- Four upright bars on a mower's cutting deck slide in the frame, and keep the deck square under it.
- Datum: the deck's upper face, where the bar stands; an M8 screw comes up through the 2.5 mm sheet.
- Each bar runs in an acetal bush, 16 mm in bore and 73.5 mm long. The bush's lower end is 141 mm up at the highest cut, and 191 mm up at the lowest.
- The deck must come to a hard stop at both of these heights.
- A collision puts 400 N sideways on the foot of each bar.
- Grass juice, dust and rain; no regular greasing.
- 800 bars a year.

The lowest cut is the worst case: 400 N acts 191 mm below the bush, or 76 N m. On a slide of 15.8 mm that is 76,000 / 387 = 197 MPa, which C45 carries and plain mild steel barely would.

The slide is 0.2 mm smaller than the bush, so that four bars fit without binding and dirt can pass. Zinc plating keeps it from rusting where it runs dry on the acetal.

The stops cost no extra piece below. The foot is 20 mm thick for the first 141 mm, and its shoulder meets the bush at the highest cut. The bar is 264.5 mm long, just flush with the bush's top at the lowest cut, where a washer on its end lands.

Both ends have M8 threads 20 mm deep, one for the deck's screw and one for the washer's. The slide is turned against the tailstock, since it is long and thin.

The part in build123d (millimetres):

```python
"""Guide bar. Its shoulder stops the deck at 90 mm, the washer on its top at 40."""

from build123d import *

CUT, CUTS = 70, (40, 50, 60, 70, 80, 90)
LEAD = 0.5                        # lead-in chamfer of turned pieces
PITCH = {3: 0.5, 4: 0.7, 5: 0.8, 6: 1, 8: 1.25, 10: 1.5, 12: 1.75}                  # ISO 261
RING_TUBE = 25
RING_Z = 390
TOP_T = 2
TOP_Z = RING_Z + RING_TUBE
TOP_FACE = TOP_Z + TOP_T
GUIDE_D = 16
GUIDE_FOOT_D = 20
SLEEVE_Z = 350
BUSH_LIP = 2.5
BUSH_END = 4
DECK_Z = CUT + 115


def contour(steps, lead=LEAD, bore=False):
    """(radius, z) along steps of (diameter, end), from z = 0, with a lead-in on each edge that stands out."""
    way, points, start = (-1 if bore else 1), [], 0
    for k, (d, end) in enumerate(steps):
        before = way * (d - steps[k - 1][0]) if k else 9
        after = way * (d - steps[k + 1][0]) if k + 1 < len(steps) else 9
        r = d / 2
        points += [(r - way * lead, start), (r, start + lead)] if before > 3 * lead else [(r, start)]
        points += [(r, end - lead), (r - way * lead, end)] if after > 3 * lead else [(r, end)]
        start = end
    return points


def section(outside, inside=None, lead=LEAD):
    """Half section of a turned piece, in the XZ plane."""
    bore = contour(inside, lead, True) if inside else [(0, 0), (0, outside[-1][1])]
    return half_section(contour(outside, lead) + bore[::-1])


def half_section(points):
    return Plane.XZ * Face(Wire.make_polygon(points))


def tapped(size, depth):
    """A blind thread below z = 0, with its tap drill three pitches deeper."""
    core, end = (size - PITCH[size]) / 2, depth + 3 * PITCH[size]
    return Solid.revolve(half_section([(0, 0), (size / 2, 0), (size / 2, -depth), (core, -depth), (core, -end), (0, -end - 0.6 * core)]), 360, Axis.Z)


GUIDE_TOP = TOP_FACE + BUSH_LIP + CUT - CUTS[0]
GUIDE_BAR = dict(outside=[(GUIDE_FOOT_D, SLEEVE_Z - BUSH_END - (CUTS[-1] - CUT) - DECK_Z), (GUIDE_D - 0.2, GUIDE_TOP - DECK_Z)])

with BuildPart() as bar:
    revolve(section(**GUIDE_BAR), Axis.Z)
    with Locations((0, 0, GUIDE_TOP - DECK_Z), Rot(180, 0, 0)):
        add(tapped(8, 20), mode=Mode.SUBTRACT)

result = bar.part
```
